- Two flat aluminium strips form a light boom. Each is fixed by a single screw at either end, 125 mm apart, so the pair can rack sideways. This part stops that.
- Datum: the boom's centre line, at the strips' flat underside.
- The strips are 7.5 mm wide, with centre lines 15.3 mm left and right.
- Along the boom it goes about halfway, 64 mm behind the front screws. The strips have a 2.5 mm hole 11 mm further back, which must stay open.
- The track is 6.5 mm below the strips.
- Side load at the boom's front: about 0.3 N in bends.
- Needed: 2 a year.

Racking is stopped if both strips are fixed rigidly to one crosspiece, which turns them into an H. A plain rectangle does it: 7 mm along the boom, 38.1 mm across, so that its ends are flush with the strips' outer edges.

It laps under each strip over 7 x 7.5 mm and is glued there, with no holes to weaken the strips. A side load of 0.3 N puts 0.3 × 62.5 = 19 N mm on each joint, about 0.2 MPa in the glue. Its rear edge ends more than 6 mm short of the spare hole.

The material is 1 mm sheet of 7075, laser-cut, tumbled and anodised like any small flat part. It weighs under 1 g and leaves 5.5 mm to the track.

The model, in OpenSCAD:

```openscad
// Cross brace. Laps under both strips.
//
// The origin is in its lower face, 1 mm below the datum; the top face, at z = 1, is glued to the strips. x runs along the boom.

$fn = 96;

BOOM_Y = 15.3;
STRIP_W = 7.5;
BRACE_W = 7;
BRACE_T = 1;

module brace() {
    translate([-BRACE_W / 2, -(2 * BOOM_Y + STRIP_W) / 2, 0])
        cube([BRACE_W, 2 * BOOM_Y + STRIP_W, BRACE_T]);
}

brace();
```
